Needed: 500 a year of the part that closes the back of a plasma discharge cup and lets the gas in. The datum is the square end of the cup's side wall, on its axis.

- The side wall is a fused quartz tube, 194 mm outside (within 1 mm) and 4 mm thick. This part closes its end at the datum plane, and the join must be fused through its full thickness.
- A gas tip of 5 mm diameter reaches through on the axis and must never be touched. Cup and tip shift against each other by up to 0.85 mm to any side.
- The open area round the tip is at most 30 mm².
- Pressure difference under 1 mbar; the cup stands wholly in vacuum.
- 500 °C continuously, in argon and oxygen plasma.
- Mass at most 0.3 kg.
- It is handled by hand for cleaning, so its edges must not chip easily.

A full-depth fused join to a quartz tube calls for the same glass. With under 1 mbar across it, a flat disc is enough, cut from 4 mm plate to match the wall. It weighs 0.26 kg; 5 mm plate would give about 0.32 kg.

The disc is 194 mm across, like the tube. Its upper edge is ground to a 2.5 mm bevel at 45°, which opens the seam to flame and filler rod. That leaves a 1.5 mm land under the tube's end, and 1 to 2 mm over the tube's tolerance.

The hole needs 0.85 mm a side for the shift and 0.1 mm for its own position, so at least 6.9 mm. I core-drill 7 mm, which leaves 19 mm² round the tip; 8 mm would leave 30.6 mm². Drilling follows welding, so that the hole can be set true to the finished cup. Both its ends and the disc's lower edge have 0.5 mm chamfers against chipping.

The model, in CadQuery:

```python
"""Floor. A flat disc with the gas hole, bevelled for the weld.
Z = 0 is its underside; the datum, the tube's square end, is its upper face at Z = 4, with the tube above."""

import cadquery as cq

BODY_D = 194  # the tube as drawn, within 1; nothing fits on it
WALL_T = 4
FLOOR_T = 4
HOLE_D = 7  # stands clear round the gas isolator's tip
CHAMFER = 0.5  # on every free edge, against chipping
ROOT = 1.5  # the land on which the tube's square end butts against the floor
BEVEL = WALL_T - ROOT  # 45 degrees round the floor: opens the seam to flame and filler rod

result = (
    cq.Workplane("XY")
    .circle(BODY_D / 2)
    .extrude(FLOOR_T)
    .faces(">Z").edges().chamfer(BEVEL)
    .faces("<Z").edges().chamfer(CHAMFER)
    .faces(">Z").workplane().hole(HOLE_D)
    .edges("%CIRCLE").edges(cq.selectors.RadiusNthSelector(0)).chamfer(CHAMFER)
)
```
